A floor pump needs a stand that the user holds down with both feet while pushing the handle with up to 850 N. Take the barrel's axis at floor level as the datum, with y to the rear. The pump body rests 8 mm above the floor on five 4.8 mm screws from below, at 21.5 mm radius and 30, 90, 150, 210 and 330°. A cover stands at the same height, on screws at (±17, -36); its outline is a 30.3 mm radius round the barrel, narrowing to a 25 mm wide nose at y = -92.5. Screw heads are 9.1 mm across and 4 mm high. Two rubber feet at (±97.5, 6.5) have pads 18 mm across and 3 mm thick, and a 10.4 mm neck under a 12 mm head, 14 mm up. The stand must fit 320 × 200 mm, live on damp, dusty floors, and be made 100,000 times a year.

Two treads and a forward toe give a wide stance, so the plan is a three-pointed shape 275 mm across. It is injection moulded in glass-filled polypropylene, open underneath, with 3 mm walls. Drafted ribs, under 1.9 mm thick at the root, stiffen the treads without thick sections.

The pocket floor lies at 8 mm and is 3.5 mm thick. Its underside is then 4.5 mm up, which leaves the 4 mm screw heads 0.5 mm clear of the ground. Ribs 2.6 mm thick brace it under the barrel, where the push comes down. The pocket is 0.2 mm larger all round than the cover.

Each rubber foot pulls up through a funnel-shaped hole and locks behind a 10.4 mm neck. The underside is relieved by 0.5 mm between toe and heel, so the stand rests on two rubber pads and its toe; the heel limits tipping. The toe is hard plastic and grips less than the pads.

The part in FreeCAD (millimetres):

```python
"""Base."""

import FreeCAD as App
import Part
from FreeCAD import Vector
from math import cos, radians, sin, sqrt, tan

DRAFT, RIB_DRAFT = 1, 0.6
TAPER = tan(radians(RIB_DRAFT))
BASE_PLAN = [(15.5, -107.5, 4), (24, -80.5, 50), (41, -48.5, 12), (141, -13.5, 10), (118.5, 35, 11), (55, 44, 200)]
TOE_TIP = (0, -110, 40)
BASE_WALL, RIM_H, TOE_H, RIM_SLOPE = 3, 3, 11.5, 29
TREAD_CROWN, TREAD_END = 22.5, (145, 10.5)
TREAD_FRONT, TREAD_SWEEP, TREAD_SLOPE, TREAD_BLEND = (23, -52), 23, 20, 25
DECK_Z, DECK_T = 8, 3.5  # the pocket floor that carries manifold and cover
RIB_T, CROSS_RIBS, TIE_RIBS = 1.4, (48, 72), (-23, -11)
DECK_RIB_T, DECK_RIBS_X, DECK_RIBS_Y = 2.6, (-9, 9), (-50, TIE_RIBS[0], 0)
FOOT_X, FOOT_Y, FOOT_HEAD_D = 97.5, 6.5, 12
FOOT_PAD, FOOT_NECK, FOOT_NECK_D, FOOT_PROUD = 3, 14, 10.4, 0.5
TOE_Y, HEEL_Y, HEEL_CLEAR = -98, 40, 0.2
MANIFOLD_SCREWS = [(21.5 * cos(radians(a)), 21.5 * sin(radians(a))) for a in (30, 90, 150, 210, 330)]
COVER_SCREWS = [(-17, -36), (17, -36)]
COVER_R = 30.3
COVER_NOSE = (12.5, -90.5)
COVER_TIP = -92.5
COVER_ROUND = 3

ORIGIN, X_AXIS, Z_AXIS = Vector(0, 0, 0), Vector(1, 0, 0), Vector(0, 0, 1)


def outline(*points):
    """A wire through the points; the third number rounds that corner."""
    corners = [Vector(x, y, 0) for x, y, _ in points]
    arcs = []
    for k, corner in enumerate(corners):
        radius = points[k][2]
        back = (corners[k - 1] - corner).normalize()
        ahead = (corners[(k + 1) % len(corners)] - corner).normalize()
        half = back.getAngle(ahead) / 2
        middle = (back + ahead).normalize()
        reach = radius / tan(half)
        arcs.append((corner + back * reach, corner + middle * (radius / sin(half) - radius), corner + ahead * reach))
    edges = []
    for arc, following in zip(arcs, arcs[1:] + arcs[:1]):
        edges.append(Part.Arc(*arc).toShape())
        edges.append(Part.LineSegment(arc[2], following[0]).toShape())
    return Part.Wire(edges)


def cone(d, z, height, draft, at):
    """Drafted bosses or cored holes: d across at z, narrowing over the height."""
    return [Part.makeCone(d / 2, d / 2 - height * tan(radians(draft)), height, Vector(x, y, z)) for x, y in at]


def rib(x, y, angle, length, height, t=RIB_T):
    """A drafted rib, along y before it is turned, that thickens upward from its edge at z = 0."""
    root = t / 2 + height * TAPER
    points = [Vector(px, -length / 2, pz) for px, pz in both_sides([(t / 2, 0), (root, height)])]
    solid = Part.Face(Part.makePolygon(points + points[:1])).extrude(Vector(0, length, 0))
    return solid.rotated(ORIGIN, Z_AXIS, angle).translated(Vector(x, y, 0))


def both_sides(points):
    return [*points, *[(-p[0], *p[1:]) for p in reversed(points)]]


def base_plan(inset, z):
    corners = [TOE_TIP, *both_sides(BASE_PLAN)]
    points = [Vector(x, y, 0) for x, y, _ in corners]
    along = [(b - a).normalize() for a, b in zip(points, points[1:] + points[:1])]
    inward = [Vector(-d.y, d.x, 0) for d in along]
    moved = [p + (inward[k - 1] + inward[k]) * (inset / (1 + inward[k - 1].dot(inward[k]))) for k, p in enumerate(points)]
    plan = outline(*[(p.x, p.y, c[2] * (1 - inset / 25)) for p, c in zip(moved, corners)])
    return plan.translated(Vector(0, 0, z))


def base_form(wall):
    """The outside of the base or, with a wall, the room under it."""
    top = TREAD_CROWN + 1
    x, z = TREAD_END
    left, right = Vector(-x, 60, z - wall), Vector(x, 60, z - wall)
    profile = Part.Wire([
        Part.Arc(left, Vector(0, 60, TREAD_CROWN - wall), right).toShape(),
        Part.LineSegment(right, Vector(x, 60, 0)).toShape(),
        Part.LineSegment(Vector(x, 60, 0), Vector(-x, 60, 0)).toShape(),
        Part.LineSegment(Vector(-x, 60, 0), left).toShape(),
    ])
    form = Part.Face(profile).extrude(Vector(0, -180, 0))
    for side in (1, -1):
        front = Part.makeBox(600, 600, 100, Vector(-300, -300, 0))
        front = front.rotated(ORIGIN, X_AXIS, TREAD_SLOPE).rotated(ORIGIN, Z_AXIS, side * TREAD_SWEEP)
        form = form.cut(front.translated(Vector(side * TREAD_FRONT[0], TREAD_FRONT[1], TOE_H - wall)))
    form = form.makeFillet(TREAD_BLEND - wall, [e for e in form.Edges if isinstance(e.Curve, Part.Ellipse)])
    form = form.fuse(Part.makeBox(2 * x, 240, TOE_H - wall, Vector(-x, -120, 0))).removeSplitter()
    levels = ((0, 0), (RIM_H, 0.05), (top, (top - RIM_H) * tan(radians(RIM_SLOPE))))
    return form.common(Part.makeLoft([base_plan(inset + wall, z) for z, inset in levels], True, True))


def cover_plan(grow, z):
    r, nose = COVER_R + grow, (COVER_NOSE[0] + 0.8 * grow, COVER_NOSE[1] - 0.8 * grow)
    tip = COVER_TIP - grow
    # the flank leaves the round end along y, the tip arc runs from nose to nose
    width, rise = r - nose[0], nose[1] - tip
    flank_r = (width**2 + nose[1] ** 2) / (2 * width)
    tip_r = (nose[0] ** 2 + rise**2) / (2 * rise)
    flank_centre, tip_centre = Vector(r - flank_r, 0, 0), Vector(0, tip + tip_r, 0)
    # the rounding of the nose touches both arcs from inside
    line = tip_centre - flank_centre
    span = line.Length
    line.normalize()
    along = ((flank_r - COVER_ROUND) ** 2 - (tip_r - COVER_ROUND) ** 2 + span**2) / (2 * span)
    across = sqrt((flank_r - COVER_ROUND) ** 2 - along**2)
    centre = flank_centre + line * along + Vector(line.y, -line.x, 0) * across
    to_flank = (centre - flank_centre).normalize()
    to_tip = (centre - tip_centre).normalize()
    side = [
        Vector(r, 0, 0),
        flank_centre + (X_AXIS + to_flank).normalize() * flank_r,
        centre + to_flank * COVER_ROUND,
        centre + (to_flank + to_tip).normalize() * COVER_ROUND,
        centre + to_tip * COVER_ROUND,
    ]
    path = [(-r, 0), (0, r), *[(p.x, p.y) for p in side], (0, tip), *[(-p.x, p.y) for p in reversed(side)]]
    path = [Vector(px, py, z) for px, py in path]
    return Part.Wire([Part.Arc(a, b, c).toShape() for a, b, c in zip(path[::2], path[1::2], path[2::2])])


feet, screws, under = both_sides([(FOOT_X, FOOT_Y)]), MANIFOLD_SCREWS + COVER_SCREWS, DECK_Z - DECK_T

# ribbed underside
room = base_form(BASE_WALL).cut(Part.makeLoft([cover_plan(2.4, 0), cover_plan(2.9, TREAD_CROWN)], True))
ribs = [(0, FOOT_Y, 280, 90), (0, 0, 280, 0), *[(0, y, 2 * CROSS_RIBS[1], 90) for y in TIE_RIBS]]
for x, y, length, angle in ribs + both_sides([(x, 0, 110, 0) for x in (*CROSS_RIBS, FOOT_X)]):
    room = room.cut(rib(x, y, angle, length, TREAD_CROWN))
for boss in cone(16.2, 0, TREAD_CROWN, -DRAFT, feet):
    room = room.cut(boss)

# heavier ribs under the barrel
cells = Part.makeLoft([cover_plan(-0.2, 0), cover_plan(-0.3, under)], True)
for x, y, angle in [(x, 0, 0) for x in DECK_RIBS_X] + [(0, y, 90) for y in DECK_RIBS_Y]:
    cells = cells.cut(rib(x, y, angle, 200, under, DECK_RIB_T))

base = base_form(0).cut(room).cut(cells)
base = base.cut(Part.makeLoft([cover_plan(0.2, DECK_Z), cover_plan(0.4, TREAD_CROWN + 1)], True))
for stub in cone(4.4, DECK_Z, TREAD_CROWN, -DRAFT, [(0, COVER_R - 1.4)]):  # room for the stub of the cover's gate
    base = base.cut(stub)
for x, y in screws:
    base = base.cut(Part.makeCylinder(5.5 / 2, DECK_T, Vector(x, y, under)))

head = FOOT_HEAD_D / 2  # a funnel leads each foot's head in
seat_profile = [
    (0, 0),
    (10, 0),
    (9.5, FOOT_PAD),
    (head + 0.2, FOOT_PAD),
    (FOOT_NECK_D / 2, FOOT_NECK),
    (head + 0.1, FOOT_NECK),
    (head + 0.3, TREAD_CROWN),
    (0, TREAD_CROWN),
    (0, 0),
]
seat = Part.Face(Part.makePolygon([Vector(x, 0, z) for x, z in seat_profile])).revolve(ORIGIN, Z_AXIS, 360)
for x, y in feet:
    base = base.cut(seat.translated(Vector(x, y, 0)))

for end, clear in ((HEEL_Y, FOOT_PROUD), (2 * HEEL_Y, HEEL_CLEAR)):  # it stands on its rubber pads and its toe, and the heel catches it
    base = base.cut(Part.makeBox(2 * TREAD_END[0], end - TOE_Y, clear, Vector(-TREAD_END[0], TOE_Y, 0)))

result = base.removeSplitter()
Part.show(result)
```
